Inside a small key switch, a spring-loaded contact closes against this stationary one and passes 10 mA at 12 V to the circuit board. With z up from the board's top face and the switch's centre as origin, it stands in a groove 0.3 mm wide at x 3.8, from y -5.45 to -3.25, with its floor at z 0.8 and its walls up to z 2.1. A slot through the floor, 0.9 mm long in y and 0.3 mm wide, lets the pin out at y -5.0. It must reach through a 1.2 mm hole at y -5.0 in a 1.6 mm board, at most 3.5 mm below the top face, and offer a place for a welded contact point, 1.0 x 0.5 mm, at y -4.1, z 3.4. The moving contact presses there with about 0.1 N, a cover's roof lies at z 4.2, its side wall slopes in from y -6.0 at z 2.9 to y -5.2 at the roof, and 5 million are needed a year.

Everything this contact must reach lies in one plane, so it can be a flat stamping without a bend. I use 0.3 mm brass C260 from a progressive die, with the point welded on in the die and the plating kept short of it.

The blank is 2.2 mm wide and fills the groove. Beside the pin its lower edge is a shoulder that lands on the floor at z 0.8 and sets the height. A barb on each edge bites 0.1 mm into the end of the groove, and the top ends at z 4.15, so the roof stops it 0.05 mm up if the barbs ever slip. A square top corner would run 0.2 mm into the cover's sloping wall, so I round both to 0.6 mm, which leaves 0.04 mm clear.

The pin is 0.9 mm wide, with a diagonal of 0.95 mm in the 1.2 mm hole. It ends 3.0 mm below the board's top face, 1.4 mm beyond the underside, and the last 0.7 mm tapers to 0.4 mm to find the hole. The 0.1 N contact force hardly bends a strip this thick.

CAD program (CadQuery, mm):

```python
"""Fixed contact."""

import cadquery as cq

FLOOR, ROOF_Z = 0.8, 4.2  # the lower and the upper stop
SLIP = 0.05
PIN_W, PIN_T, PIN_L, PIN_TIP, PIN_TAPER = 0.9, 0.3, 3.0, 0.4, 0.7
FIXED_X = 3.8
FIXED_PIN_Y = -5.0
FIXED_W = 2.2
BARB, BARB_Z, BARB_L, TIP_R, HEAD_R = 0.1, 1.5, 0.5, 0.15, 0.6
FIXED_Y = (FIXED_PIN_Y - PIN_W / 2, FIXED_PIN_Y - PIN_W / 2 + FIXED_W)
FIXED_TOP = ROOF_Z - SLIP


def terminal(y):
    """Corners (y, z) of a terminal, from the floor round its tapered tip and back."""
    half = [(PIN_W / 2, FLOOR), (PIN_W / 2, PIN_TAPER - PIN_L), (PIN_TIP / 2, -PIN_L)]
    return [(y - u, z) for u, z in half] + [(y + u, z) for u, z in half[::-1]]


def barb(y, way):
    """Corners (y, z) of a barb that bites into the end of a groove, from below."""
    return [(y, BARB_Z - BARB_L), (y + way * BARB, BARB_Z), (y, BARB_Z + BARB / 2)]


FIXED_OUTLINE = [(FIXED_Y[0], FIXED_TOP), *barb(FIXED_Y[0], -1)[::-1], *terminal(FIXED_PIN_Y)[1:],
                 (FIXED_Y[1], FLOOR), *barb(FIXED_Y[1], 1), (FIXED_Y[1], FIXED_TOP)]

contact = (
    cq.Workplane("YZ", origin=(FIXED_X - PIN_T / 2, 0, 0))
    .polyline(FIXED_OUTLINE)
    .close()
    .extrude(PIN_T)
)
contact = contact.edges("|X").edges("<Z").fillet(TIP_R)
contact = contact.edges("|X").edges(">Z").fillet(HEAD_R)

result = contact
```
